Design the adjustable seat for the spring that balances a guitar's strings. An M4 × 40 screw hangs from a fixed plate, and the seat rides on it. Datum: underside of the screw's head, distances downward.
- Spring: 24 mm outside, 2.7 mm wire, ground ends. It pushes the seat down with 96 to 163 N at rest and 254 N at most.
- The spring's lower end must be settable from 35.3 to 39.5 mm by turning the screw from above. Nobody can reach the seat to hold it.
- The spring's other end tilts by up to 7°, and the spring must not wander. It is never shorter than 15.8 mm.
- The seat sits in a wooden well, 28 mm across, with its floor at 42.5 mm.
- 300 a year.

The seat must climb the screw without being held. Friction does that: the spring bears on it at a mean radius of about 10.6 mm, the thread at less than 2 mm, so the spring holds the seat still while the screw turns.

It is turned from brass C360, drilled and tapped M4 in the bar. Brass runs well on a steel screw and needs no plating inside the body.

A 24 mm flange, 2 mm thick, carries the spring. At the lowest setting its underside is at 41.5 mm, 1 mm off the floor. An 18 mm spigot fits inside the spring with 0.3 mm a side and stops it wandering. It is 7 mm high, far below the shortest spring, and its chamfered top guides the coil on. The spigot also makes the thread long: at the lowest setting 7.5 mm is still engaged, nearly two diameters.

The model, in OpenSCAD:

```openscad
// Spring cup: the seat, with its origin at the middle of the flange's underside and z up, toward the screw's head.

$fn = 96;

SPRING_D = 24;
SPRING_WIRE = 2.7;
CUP_T = 2;
CUP_H = 9;
SPIGOT_R = SPRING_D / 2 - SPRING_WIRE - 0.3;
CHAMFER = 1;
HOLE_D = 4;

module spring_cup() {
    rotate_extrude()
        polygon([
            [HOLE_D / 2, 0],
            [SPRING_D / 2, 0],
            [SPRING_D / 2, CUP_T],
            [SPIGOT_R, CUP_T],
            [SPIGOT_R, CUP_H - CHAMFER],
            [SPIGOT_R - CHAMFER, CUP_H],
            [HOLE_D / 2, CUP_H]
        ]);
}

spring_cup();
```
